A glass pane sits between two steel faces in a cabinet door. This strip covers one upright edge of the pane and stops it rattling or touching steel.

- Pane: 445 × 633.5 × 4 mm, with ground edges, ±2 mm on size.
- Steel faces: 12.2 mm apart, with the pane midway between them.
- Room beyond the pane's edge: 2.95 mm.
- The steel covers the pane's border for 11.25 mm in front and 10.25 mm behind. The strip must not show past either.
- Strips on the top and bottom edges fit between the two upright ones.
- It is pushed on by hand and must stay on while the pane is laid in place.
- Indoor use with damp wiping, and years under light pressure.
- Two for each pane, 2,400 a year.

The strip has to grip the glass and also fill a gap that varies a little, so I give each job its own feature. It is an EPDM channel, cut to length from an extruded section; EPDM keeps its spring under long, light pressure.

The channel's legs are 6 mm long. A pane 2 mm under size leaves only 9.25 mm of the 10.25 mm border at each side, so legs of 9.5 mm would show by 0.25 mm even with the pane centred. That pane can also slide 2.95 mm sideways before the strip's back meets the steel, which leaves 9.25 − 2.95 = 6.3 mm of border at the far side. Legs of 6 mm stay hidden there too. The top and bottom strips fit between the upright ones, so I ask their designer to cut them to 445 − 2 × 6 = 433 mm, 7 mm longer than 9.5 mm legs would allow. The groove is 4 mm wide at its root and 3.4 mm at its mouth, so it holds on to the pane during assembly. The back is 1 mm thick, which leaves 1.95 mm of the edge room for glass tolerance.

Each leg has a leaning fin 2 mm wide and 2.7 mm high. The space outside the leg is 2.1 mm, so the fin is squeezed by 0.6 mm, or 22%. It bends easily and keeps the pane centred between the steel faces. It starts 0.5 mm in from the pane's edge, so its tip, about 6 mm in when squeezed, stays hidden as well.

The length is 635.5 mm: the pane's height plus 1 mm at each end, to finish level with the backs of the top and bottom strips.

The model, in CadQuery:

```python
"""Long gasket."""

import cadquery as cq

SKIN_T = 0.8
RETAINER_H = 13
PANE_H = 633.5
GLASS_T = 4
REBATE = RETAINER_H - SKIN_T
GASKET_LAP, GASKET_WALL, GASKET_BACK, GASKET_GRIP = 6, 2, 1, 0.3  # the lap stays hidden on the smallest pane, slid to one side
FIN_ROOT, FIN_W, FIN_LEAN, FIN_SQUEEZE = 0.5, 2, 3, 0.6
LONG_GASKET_L = PANE_H + 2 * GASKET_BACK


def gasket_outline():
    """A channel that grips the pane, whose edge is at x = 0; a soft fin on each side presses on the steel."""
    side, tip = GLASS_T / 2 + GASKET_WALL, REBATE / 2 + FIN_SQUEEZE
    fin = [(FIN_ROOT, side), (FIN_ROOT + FIN_LEAN, tip), (FIN_ROOT + FIN_LEAN + FIN_W, tip), (FIN_ROOT + FIN_W, side)]
    half = [(-GASKET_BACK, side), *fin, (GASKET_LAP, side), (GASKET_LAP, GLASS_T / 2 - GASKET_GRIP), (0, GLASS_T / 2)]
    return [(x, -y) for x, y in half] + half[::-1]


length = LONG_GASKET_L

result = cq.Workplane("XY").polyline(gasket_outline()).close().extrude(length / 2, both=True)
```
